The magnets of a small outrunner motor need a ring behind them that closes their magnetic circuit and holds them at speed.
- Datum: motor axis and mounting face, z up, in mm.
- Above, the ring presses on an aluminium cap: spigot 39.06, from z 15.5 up to a shoulder at z 18.5. Up to z 17 the spigot is a comb, with a gap for each magnet. The cap is 42 outside.
- Fourteen magnets, 7 high and 0.46 g each, are glued inside from z 10 to 17, pushed in from below. Their outer faces lie at radius 19.48.
- Each pole gives 40 µWb, half of it to each side.
- The motor leads leave underneath, up to z 3.
- 16,600 rpm; damp grass and dust.
- 1,600 a year.

The ring must carry flux, which rules out aluminium; plain S235 does it cheaply. Half a pole's flux is 20 µWb. In a wall of 1.5 mm, over about 8.5 mm of height, that is 1.6 T, about as much as mild steel carries well. The wall follows from the cap's 42 mm outside and a 39 mm bore, which also gives a 0.06 mm press on the spigot.

At full speed each magnet pushes outward with about 26 N. It pushes against the ring, so the glue is not what holds it.

Below the magnets the bore opens to 41 mm, with a short cone between, which leads them in. This thin skirt goes down to z 6.5, 3.5 mm above the leads.

The ring is a plain round part, turned from tube, and painted because mild steel rusts. The 39 mm bore is masked: paint there would fill the 0.02 mm left for the magnets' glue and tighten the press. Glue is brushed over the steel that stays bare between the magnets.

CAD program (CadQuery, mm):

```python
"""Flux ring."""

import cadquery as cq

STATOR_Z = 10
MAGNET_Z = STATOR_Z
BELL_D, RING_Z, SEAM_Z = 42, 6.5, 18.5
RING_BORE = 39
SKIRT_BORE = 41


def section(points):
    """A half section (radius, z) to be revolved about z."""
    return cq.Workplane("XZ").polyline(points).close()


RING_INSIDE = [(SKIRT_BORE / 2, RING_Z), (SKIRT_BORE / 2, MAGNET_Z - 0.5), (RING_BORE / 2, MAGNET_Z), (RING_BORE / 2, SEAM_Z)]  # the step leads the magnets in

result = section([(BELL_D / 2, RING_Z), (BELL_D / 2, SEAM_Z), *RING_INSIDE[::-1]]).revolve(360, (0, 0, 0), (0, 1, 0))
```
